- Top deck of a spraying drone's hub. It ties three arm clamps to two frame rails and carries the flight controller.
- Datum: aircraft centre, x outward, z = 0 on the rails.
- Rails at y = ±144: M4 threads at x = 264 and 290, 5 mm pins at 238 and 277.
- Clamps centred at (437, 0) along x, and (370, ±179) along ±80°. Each has a middle M4 screw; at 22 along and 24 across lie two M4 screws and two 5 mm pins, on opposite diagonals: seen from above and looking outward along the arm, the far left and near right are screws.
- Controller: four M3 studs at x = 364 and 408, y = ±40. Antenna lead at (405, 80).
- Many leads rise from boards below, x = 270 to 340.
- Canopy inside: x = 472, y = ±154, cheeks x + |y| = 521; shrouds round the side arms end 35 beyond the clamps' centres and are 61 mm wide there; their front walls run along the arms, their rear walls slant back to (282, ±154).
- A tank passes behind x = 212, within y = ±130 and with its corners cut at x + |y| = 304; its shoulder hangs at z = 5 back from x = 253.
- Load: 2.1 kN in plane at each side clamp.
- 1,200 a year.

The deck works in its own plane, so a flat sheet is enough. I cut it by laser from 3 mm 7075-T6, which leaves 2 mm under the tank's shoulder.

Screws in clearance holes would slip before they carried 2.1 kN reliably. Two 5 mm pins at each clamp take it: 1050 N / (5 x 3 mm) = 70 MPa on the hole's edge, low for 7075. Four more pins pass the load to the rails. Pin holes and the four M3 threads are made in a jig after cutting; the 4.5 mm screw holes come straight from the laser.

The outline follows the canopy's inside, with a blunt nose and two lobes over the clamps. Two ears reach back along the rails to x = 200, clear of the tank. A window up to 236 mm wide lets the leads up from the boards below and keeps their plugs within reach. It leaves a 49 mm band behind it to tie the rails together. An 8 mm hole passes the antenna lead in its grommet.

The part in CadQuery (millimetres):

```python
"""Upper plate."""

from math import cos, radians, sin
import cadquery as cq

SIDES = (1, -1)
CLEAR = {3: 3.4, 4: 4.5, 5: 5.5, 6: 6.6}  # ISO 273 medium clearance holes
WHEELBASE = 1950
SIDE_SWEEP = 10  # the side arms point this far off the y axis
CENTRE_REACH, FRONT_REACH, REAR_REACH = 478, 548, 616  # hinge to rotor
LONG_ROOT = REAR_REACH - FRONT_REACH  # the front side arms fold outside the rear ones
RAIL_W = 20
RAIL_Y = 144
RAIL_IN = RAIL_Y - RAIL_W / 2
RAIL_SCREWS_X = (264, 290)
RAIL_PINS_X = (238, 277)
SHEAR_PIN_D = 5
PLATE_T = 3
UPPER_PLATE_GAP = 4.2
PLATE_EAR = [(219, 112), (200, RAIL_IN)]  # the upper plate reaches back under the canopy's wings
WINDOW = [(268, 118), (322, 118), (352, 88)]
CLAMP_X = -60
CLAMP_PITCH = 44
CLAMP_Y = 24
FLIGHT_X = 386
FLIGHT_HOLES = (44, 80)
FLIGHT_SCREW_D = 3
COAX_WAY = (405, 80)
LEAD_HOLE_D = 8
CANOPY_HALF = 157.5
NOSE_HALF = 50
SHROUD_HALF = 34
WING_X = 281
ROOT_MOUTH = 21


def arm_seat(k, course, reach):
    """The upright place of an arm's clamps."""
    angle = radians(60 * k)
    unit = cq.Location((WHEELBASE / 2 * cos(angle), WHEELBASE / 2 * sin(angle), 0), (0, 0, 1), course)
    return unit * cq.Location((-reach, 0, 0))


def point(place, x=0, y=0):
    return (place * cq.Location((x, y, 0))).toTuple()[0][:2]


def mirrored(points):
    """A whole outline from its half on +y."""
    return [*points, *((x, -y) for x, y in reversed(points) if y)]


def corners(size, x=0):
    return [(x + i * size[0] / 2, j * size[1] / 2) for i in SIDES for j in SIDES]


NOSE_X = WHEELBASE / 2 - CENTRE_REACH - ROOT_MOUTH
CLAMP_OPEN = [(CLAMP_X + s * CLAMP_PITCH / 2, s * CLAMP_Y) for s in SIDES]  # each half has two open holes and two tapped ones
CLAMP_TAPPED = [(x, -y) for x, y in CLAMP_OPEN]
FRONT_SEATS = [
    arm_seat(0, 0, CENTRE_REACH),
    arm_seat(1, 90 - SIDE_SWEEP, FRONT_REACH + LONG_ROOT),
    arm_seat(5, 270 + SIDE_SWEEP, FRONT_REACH + LONG_ROOT),
]

RAIL_SCREWS = [(x, s * RAIL_Y) for x in RAIL_SCREWS_X for s in SIDES]
RAIL_PINS = [(x, s * RAIL_Y) for x in RAIL_PINS_X for s in SIDES]
FLIGHT_SCREWS = corners(FLIGHT_HOLES, FLIGHT_X)


def on_seats(spots):
    return [point(seat, x, y) for seat in FRONT_SEATS for x, y in spots]


UPPER_PINS = RAIL_PINS + on_seats(CLAMP_TAPPED)


def hub_outline(gap, ear):
    """Follows the inside of the canopy."""
    seat, half = FRONT_SEATS[1], SHROUD_HALF - gap
    cheek = NOSE_X + NOSE_HALF - gap / cos(radians(45))
    mouth = -ROOT_MOUTH - gap - 1
    tip = point(seat, mouth, -half)
    course = radians(90 - SIDE_SWEEP)
    back = (tip[0] + tip[1] - cheek) / (cos(course) + sin(course))
    armpit = (tip[0] - back * cos(course), tip[1] - back * sin(course))
    return mirrored([
        *ear,
        (ear[-1][0], CANOPY_HALF - gap),
        (WING_X + gap / 2, CANOPY_HALF - gap),
        point(seat, mouth, half),
        tip,
        armpit,
        (NOSE_X - gap - 1, cheek - NOSE_X + gap + 1),
    ])


window = cq.Workplane("XY").polyline(mirrored(WINDOW)).close().extrude(PLATE_T).edges("|Z").fillet(10)

result = (
    cq.Workplane("XY")
    .polyline(hub_outline(UPPER_PLATE_GAP, PLATE_EAR))
    .close()
    .extrude(PLATE_T)
    .edges("|Z")
    .fillet(3)
    .cut(window)
    .faces(">Z")
    .workplane(origin=(0, 0, PLATE_T))
    .pushPoints(RAIL_SCREWS + on_seats([*CLAMP_OPEN, (CLAMP_X, 0)]))
    .hole(CLEAR[4])
    .pushPoints([COAX_WAY])
    .hole(LEAD_HOLE_D)
    .pushPoints(FLIGHT_SCREWS)
    .hole(FLIGHT_SCREW_D)
    .pushPoints(UPPER_PINS)
    .hole(SHEAR_PIN_D)
)
```
